Datum: a 2 mm vacuum port in a vertical corner flat of a turret's core; x outward, y sideways, z up. The turret's axis is at x −26.

- Job: leads vacuum from the port to a standpipe, and anchors the springs of a sliding wafer arm.
- Core: M3 threads below the port, at z −13 and −7. An O-ring 3 × 1 seals the port.
- Standpipe: 7 across, axis at x 14.5, y −10.1, foot at z −2.5. It must rock slightly on an O-ring 6 × 1 at z 2.7, be kept by an M2 screw, and take its vacuum at z 0 through its side.
- Pull spring: M3 post at x 22.3, y −5.6.
- Guide rod: 3 across, at x 20.6, y 7.7, ending at z −1.5.
- The arm's lower stop is at z 4.25, with about 7 N.
- A lifting ring of inside radius 53.5 passes around it.
- 180 a year.

Vacuum, two small threads and a stop face meet in a small space. I mill the block from 303 stainless, which needs no coating inside the passages.

The body is 7.75 mm thick with its top at the stop height. Its farthest corner is 52.3 mm from the turret's axis, 1.2 inside the ring. A leg 7 mm thick runs down the core for the two M3 screws.

The standpipe's socket is 7.5 across, leaving 0.25 all round for rocking. The O-ring is squeezed from 1 to 0.75 between socket and groove.

A 2 mm drilling runs straight out from the port. The core hole of the M2 keeper screw, 1.6 mm, is drilled on past the socket and meets it at a right angle. One hole thus makes both the thread and the passage, and the sealed screw closes its mouth. The port's recess is 0.78 deep, for 22% squeeze.

CAD program (CadQuery, mm):

```python
"""Foot block. The origin is on the turret's axis, 80.5 below the port, whose mouth is at x 26."""

import math
import cadquery as cq

PITCH = {2: 0.4, 2.5: 0.45, 3: 0.5, 4: 0.7, 5: 0.8, 6: 1}
CLEARANCE = {2: 2.4, 2.5: 2.9, 3: 3.4, 4: 4.5, 5: 5.5, 6: 6.6}
LEAD_IN = 0.5
SQUEEZE = 0.22
PORT_RECESS = 5
PORT_RECESS_DEEP = 1 - SQUEEZE
CROSS_HOLE = 2
PORT_Z = 80.5
CORE_CORNER = 26
CORE_Z = (64, 213)
BLOCK_LONG = 50.5
BLOCK_Z = 141
ARM_TRAVEL = (-31, CORE_Z[1] - BLOCK_Z - BLOCK_LONG / 2)  # from the foot block to the cap
FOOT_BLOCK_SIDE = -16.5
FOOT_BLOCK = [(CORE_CORNER, -5.5), (38, FOOT_BLOCK_SIDE), (45, FOOT_BLOCK_SIDE), (51.5, -9), (51.5, 8), (48, 12), (40, 12), (CORE_CORNER, 5.5)]  # along a corner of the core
FOOT_BLOCK_Z, FOOT_BLOCK_LEG = (77, BLOCK_Z - BLOCK_LONG / 2 + ARM_TRAVEL[0]), 33
FOOT_BLOCK_SCREW_D, FOOT_BLOCK_SCREW_LENGTH = 3, 12
FOOT_BLOCK_SCREWS = [(0, z) for z in (67.5, 73.5)]
PIPE_AT = (29, 30)
STANDPIPE_Z = (78, 162.5)
STANDPIPE_SOCKET = 7.5
STANDPIPE_SCREW_D, STANDPIPE_SCREW_LENGTH = 2, 4  # its tip stands loose in the standpipe's wall
PIPE_FEED = STANDPIPE_SCREW_D - PITCH[STANDPIPE_SCREW_D]  # that screw's core hole runs on past the socket, and meets the drilling from the core's port
SPRING_POST = (3, 3.5)  # thread and its length
ROD_AT = (30, -36.5)
ROD_D = 3
PULL_AT = (29, 39)


def on_corner(at, third=0):
    """A point turned by thirds of a circle, then onto the foot block's corner."""
    angle = math.radians(120 * third - 60)
    x, y = at
    return (x * math.cos(angle) - y * math.sin(angle), x * math.sin(angle) + y * math.cos(angle))


bottom, top = FOOT_BLOCK_Z
pipe = on_corner(PIPE_AT)

body = cq.Workplane("XY", origin=(0, 0, bottom)).polyline(FOOT_BLOCK).close().extrude(top - bottom)
leg = cq.Workplane("XY", origin=(CORE_CORNER, FOOT_BLOCK[0][1], CORE_Z[0])).box(
    FOOT_BLOCK_LEG - CORE_CORNER,
    FOOT_BLOCK[-1][1] - FOOT_BLOCK[0][1],
    bottom - CORE_Z[0],
    centered=False,
)
body = body.union(leg)

# The standpipe's socket, with a lead-in at its mouth
socket = cq.Workplane("XY", origin=(*pipe, top)).circle(STANDPIPE_SOCKET / 2).extrude(STANDPIPE_Z[0] - top)
body = body.cut(socket).faces(">Z").edges("%CIRCLE").chamfer(LEAD_IN)

# The standpipe's screw: the thread runs 1.5 pitches past the screw's tip, and 1 more into the socket
screw_plane = cq.Workplane("XZ", origin=(pipe[0], FOOT_BLOCK_SIDE, PORT_Z))
thread = screw_plane.circle(STANDPIPE_SCREW_D / 2).extrude(
    -(STANDPIPE_SCREW_LENGTH + 1.5 * PITCH[STANDPIPE_SCREW_D] + 1)
)
feed = screw_plane.circle(PIPE_FEED / 2).extrude(FOOT_BLOCK_SIDE)
body = body.cut(thread).cut(feed)

# The drilling from the core's port, and the port's recess
port_plane = cq.Workplane("YZ", origin=(CORE_CORNER, 0, PORT_Z))
cross_hole = port_plane.circle(CROSS_HOLE / 2).extrude(pipe[0] + CROSS_HOLE / 2 - CORE_CORNER)
recess = port_plane.circle(PORT_RECESS / 2).extrude(PORT_RECESS_DEEP)
body = body.cut(cross_hole).cut(recess)

# The spring post's thread and the rod's bore
spring_hole = cq.Workplane("XY", origin=(*on_corner(PULL_AT), bottom)).circle(SPRING_POST[0] / 2).extrude(top - bottom)
rod_hole = cq.Workplane("XY", origin=(*on_corner(ROD_AT, 1), bottom)).circle((ROD_D + 0.1) / 2).extrude(top - bottom)
body = body.cut(spring_hole).cut(rod_hole)

# Clearance holes through the leg
screw_holes = (
    cq.Workplane("YZ", origin=(FOOT_BLOCK_LEG, 0, 0))
    .pushPoints(FOOT_BLOCK_SCREWS)
    .circle(CLEARANCE[FOOT_BLOCK_SCREW_D] / 2)
    .extrude(-FOOT_BLOCK_SCREW_LENGTH)
)
result = body.cut(screw_holes)
```
